A toy robot's right arm is carried outward by two parallel bars; this is the upper one.

Datum: the shoulder pivot's axis and the bar's underside.
- Both pivots are fixed posts, 5.0 across and 49 apart. Seat and screw head leave 4.12 of height at each.
- With the arm shut, the outer pivot lies 11.0 outward and 47.7 rearward. A wheel cover then fills the space from 1.2 outward, between 7.6 and 44.2 rearward; its top is round, so at the bar's height it ends at 41.3. The arm swings out by 60°.
- The bar is driven by a torsion spring round the shoulder post. Its two legs stand 4.5 apart, lie 3.1 and 8.0 below the bar, and reach to radius 8.4. With the arm out, they point 33.5° forward of straight outward. The driving lever fills the space between them up to radius 6.7, and reaches to 0.05 below the bar.
- Loads: 47 N mm from the spring, and a 10 N vertical push at the wheel, 52 from the shoulder, which this bar may have to take alone.
- 200,000 a year; no greasing by the user.

It turns on plain posts without care, so acetal is the choice, moulded flat in a two-plate tool.

A straight bar would cross the wheel cover when shut. This one runs rearward inside the cover and turns outward behind it. It is 5 mm wide and 4 mm thick, which leaves 0.12 mm of end play under the screw heads. The bores are 5.12 mm, so the arm has little droop. Near the shoulder the bar is wider, where the bending is greatest.

The vertical push gives 10 x 52 = 520 N mm. That is about 40 MPa beside the shoulder's bore, where the eye and the widened bar leave 4.9 mm. This eye is the place to test.

An ear at the shoulder carries a dog that hangs between the spring's legs. It is 4.5 mm wide at the bar, and its draft leaves 4.4 and 4.3 mm at the two legs. The spring is wound up, so its legs close on the lever, which is 4.48 and 4.38 mm wide there, against the dog's 4.43 and 4.33. That leaves the dog about 0.05 mm of play, some 0.3 mm at the outer pivot. It lies between radius 7.0 and 8.5, just outside the lever.

CAD program (CadQuery, mm):

```python
"""Right upper bar, with the arm out; built as the left one, and mirrored at the end.

The origin is the robot's: the shoulder pivot's axis stands at x = -31.5, y = -62.5, and the bar's underside lies at z = 153.2. Outward is -x, rearward +y.
"""

import math
import cadquery as cq

RIB_DRAFT = 0.6
LEAD_IN = 0.3
BAR_LENGTH, BAR_OUT, BAR_SWING = 49.0, 73, 60  # length; angle from the robot's fore-and-aft line with the arm out; how far it swings in
BAR_THICK, BAR_WIDE, BAR_EYE = 4.0, 5.0, 7.6
BAR_BORE = 5.12
BAR_ROOT = (31.5, -62.5)
BAR_Z = 153.2
BAR_FLARE = 1.2  # how much wider the bar is at its root
OVERTRAVEL = 7  # degrees that the lever runs on after the arm is shut
LEVER_Z = (144.7, 151.0, 153.15)
DOG_WIDE = 4.5
BAR_DOG = (7.0, 8.5)


def polar(centre, r, angle):
    return centre[0] + r * math.cos(math.radians(angle)), centre[1] + r * math.sin(math.radians(angle))


def root_plane(angle, way=1):
    """A workplane on the bar's underside at its root, with x along angle; way: up or down."""
    return cq.Workplane(cq.Plane(origin=(*BAR_ROOT, BAR_Z), xDir=(*polar((0, 0), 1, angle), 0), normal=(0, 0, way)))


LEVER_SWING = BAR_SWING + OVERTRAVEL
DOG_ANGLE = -LEVER_SWING / 2
BAR_END = polar(BAR_ROOT, BAR_LENGTH, 90 - BAR_OUT)


def make_left_upper_bar():
    """A bar that lies inside the wheel cover when the arm is shut, and is cranked out behind it."""
    # the outline is drawn as the bar lies when shut, from its root
    shut = polar((0, 0), BAR_LENGTH, 90 - BAR_OUT + BAR_SWING)
    half = BAR_WIDE / 2
    near, far = shut[1] - half, shut[1] + half
    inner_round, outer_round = 1, 5
    lean = math.degrees(math.atan2(BAR_FLARE, far))
    reach = outer_round * math.tan(math.radians((90 - lean) / 2))
    bar = (
        root_plane(-BAR_SWING)
        .moveTo(-BAR_WIDE - BAR_FLARE, 0)
        .lineTo(0, 0)
        .lineTo(0, near - inner_round)
        .tangentArcPoint((inner_round, near), relative=False)
        .lineTo(shut[0], near)
        .lineTo(shut[0], far)
        .lineTo(-BAR_WIDE + reach, far)
        .tangentArcPoint(polar((-BAR_WIDE, far), reach, -90 - lean), relative=False)
        .close()
        .extrude(BAR_THICK, taper=RIB_DRAFT)
    )

    underside = cq.Workplane("XY", origin=(0, 0, BAR_Z))
    eyes = underside.pushPoints([BAR_ROOT, BAR_END]).circle(BAR_EYE / 2).extrude(BAR_THICK, taper=RIB_DRAFT)

    # the ear with the dog that hangs between the spring's legs
    inner, outer = BAR_DOG
    length, drop = outer + 1, BAR_Z - (LEVER_Z[0] + 0.1)
    up, down = root_plane(DOG_ANGLE), root_plane(DOG_ANGLE, -1)
    ear = up.center(length / 2, 0).rect(length, DOG_WIDE).extrude(2).intersect(up.circle(outer).extrude(2))
    dog = (
        down.center(length / 2, 0)
        .rect(length, DOG_WIDE)
        .extrude(drop, taper=RIB_DRAFT)
        .intersect(down.circle(outer).extrude(drop, taper=RIB_DRAFT))
        .cut(down.circle(inner).extrude(drop, taper=-RIB_DRAFT))
    )

    # the bores are BAR_BORE wide at the top, and widen toward the underside
    mouth = BAR_BORE / 2 + BAR_THICK * math.tan(math.radians(RIB_DRAFT))
    bores = underside.pushPoints([BAR_ROOT, BAR_END]).circle(mouth).extrude(BAR_THICK, taper=RIB_DRAFT)
    lead_ins = underside.pushPoints([BAR_ROOT, BAR_END]).circle(BAR_BORE / 2 + LEAD_IN).extrude(LEAD_IN + 0.1, taper=45)

    return bar.union(eyes).union(ear).union(dog).cut(bores).cut(lead_ins)


result = make_left_upper_bar().mirror("YZ")
```
